A 13 kg battery, 330 long, 190 wide and 175 mm high, lies in a tray in a cleaning robot. We need whatever holds it down and closes the tray's open right end. It must come off from the right, since nobody can reach the left.

From the battery's centre and the tray floor:
- Left end wall: inner face at 166.5 mm, with a slot 45 mm wide, 177 to 181 mm high.
- Right: two M6 threads at 186 mm, ±18 mm across.
- On top of the battery: a foam pad 300 × 50 mm, 4 mm thick when pressed.

Jolts lift the battery with up to 130 N. On a cross slope of 8° it leans on the open end with 18 N. Some damp. We build 300 a year.

With the left side out of reach, that end has to hook in blind. The strap ends in a tongue 40 mm wide, with its corners cut off, which slides through the slot and reaches 10 mm past the wall. The right end turns down the battery's face and out into a foot with two 6.6 mm holes, so two screws free everything.

It is one strip of 1.9 mm S235, 60 mm wide, laser-cut, bent twice and powder-coated. Spread over the 333 mm between leg and wall, 130 N gives 130 × 333 / 8 = 5.4 N m and 150 MPa, below the yield of 235. The 18 N sideways, at half the battery's height, puts about 44 MPa on the leg.

The underside lies 179 mm up, which presses the foam to 4 mm. The leg stands 1.5 mm off the battery.

The part in CadQuery (millimetres):

```python
"""Battery strap."""

import cadquery as cq

T12 = 1.21
T19 = 1.9
T30 = 3.04
T48 = 4.76
BEND_R = {T12: 1.5, T19: 2.5, T30: 4, T48: 6}
CLEAR = {3: 3.4, 4: 4.5, 5: 5.5, 6: 6.6, 8: 9}
FOAM_FITTED = 4
STRAP_PLAY = 1.5
BATTERY = (330, 190, 175)
BATTERY_SCREW_X = 186
BATTERY_STRAP_W = 60
BATTERY_TONGUE = 40
SIDES = (1, -1)


def corner(x, z):
    """Selects the bend edge across the strap at x, z."""
    return cq.selectors.NearestToPointSelector((x, 0, z))


BATTERY_SCREWS = [(-BATTERY_SCREW_X, s * (BATTERY_STRAP_W / 2 - 12)) for s in SIDES]
BATTERY_END, BATTERY_STRAP_Z = BATTERY[0] / 2 + STRAP_PLAY, BATTERY[2] + FOAM_FITTED


def make_battery_strap():
    tip, shoulder, half = BATTERY_END + 12, BATTERY_END - 2, BATTERY_TONGUE / 2
    foot = -BATTERY_SCREW_X - 12
    inside, outside = -BATTERY_END, -BATTERY_END - T19
    top = BATTERY_STRAP_Z + T19

    strap = (
        cq.Workplane("XZ")
        .polyline([
            (foot, 0), (inside, 0), (inside, BATTERY_STRAP_Z), (tip, BATTERY_STRAP_Z),
            (tip, top), (outside, top), (outside, T19), (foot, T19),
        ])
        .close()
        .extrude(BATTERY_STRAP_W / 2, both=True)
    )
    for x, z, radius in (
        (outside, T19, BEND_R[T19]),
        (inside, 0, BEND_R[T19] + T19),
        (inside, BATTERY_STRAP_Z, BEND_R[T19]),
        (outside, top, BEND_R[T19] + T19),
    ):
        strap = strap.edges("|Y").edges(corner(x, z)).fillet(radius)

    for s in SIDES:
        notch = (
            cq.Workplane("XY")
            .polyline([(x, s * y) for x, y in (
                (shoulder, 2 * half), (shoulder, half), (tip - 4, half), (tip, half - 4), (tip, 2 * half),
            )])
            .close()
            .extrude(700, both=True)
        )
        strap = strap.cut(notch)

    screws = cq.Workplane("XY").pushPoints(BATTERY_SCREWS).circle(CLEAR[6] / 2).extrude(12, both=True)
    return strap.cut(screws)


result = make_battery_strap()
```
